In a drone's camera gimbal, two upright guide plates carry the rollers of the roll axis. They hang from a level 3 mm plate. We need the piece that joins all three at each side.

Take the piece's own centre as the datum. The guides' inner faces are 24 mm in front of it and 24 mm behind. Each guide is 2 mm thick and takes one M3 screw on the piece's long axis. The level plate rests on its top face, with two M3 screws 8 mm either side of centre, front and back. The standard screw here is M3 × 10.

The gimbal with the heaviest camera is taken as 2 kg. A 3 g landing therefore loads each piece with about 30 N. The guides must stay parallel and square to the plate, or the rollers bind. Quantity: 120 a year.

A plain square bar does this: its milled ends set the guides' distance and, being square to its top face, hold them square to the plate. I saw 10 mm square 6061-T6 a little long, mill both ends to 48 mm and tap it in a jig. The ends must be square within 0.02 mm across the bar: a sawn end 0.1 mm out would lean its guide by 0.6°. The two bars of a gimbal are milled side by side, so that their lengths match. The long faces need no milling.

Each end has an M3 hole with 10 mm of thread. A 10 mm screw through a 2 mm guide engages 8 mm. The core is drilled 11.5 mm deep and ends 3 mm before the nearest cross hole, so the screws can't meet.

The two cross holes are tapped right through the bar. A 10 mm screw through the 3 mm plate reaches 7 mm in and doesn't show below. Landing load is no concern, as 30 N is little for M3 threads of that length. The bar is the same front to back, so it can't be fitted the wrong way round.

The model, in build123d:

```python
"""Guide bar. A square bar along y, between the two roll guides."""

from build123d import *

TAP_DEPTH = 10
BAR = 10
GUIDE_Y = 24
GUIDE_BAR_HOLES = 16
UP = (Align.CENTER, Align.CENTER, Align.MIN)
SIDES = (-1, 1)


def aim(at, way):
    """The place whose z axis points that way."""
    return Plane(origin=at, z_dir=way).location


def drill(at, way, d, depth):
    """A hole into the part being built."""
    with Locations(aim(at, way)):
        Cylinder(d / 2, depth, align=UP, mode=Mode.SUBTRACT)


def tap_m3(at, way):
    """A blind M3 hole, with its core drilled three pitches deeper."""
    drill(at, way, 3, TAP_DEPTH)
    drill(at, way, 2.5, TAP_DEPTH + 1.5)


with BuildPart() as bar:
    Box(BAR, 2 * GUIDE_Y, BAR)
    for s in SIDES:
        tap_m3((0, s * GUIDE_Y, 0), (0, -s, 0))
        drill((0, s * GUIDE_BAR_HOLES / 2, BAR / 2), (0, 0, -1), 3, BAR)

result = bar.part
```
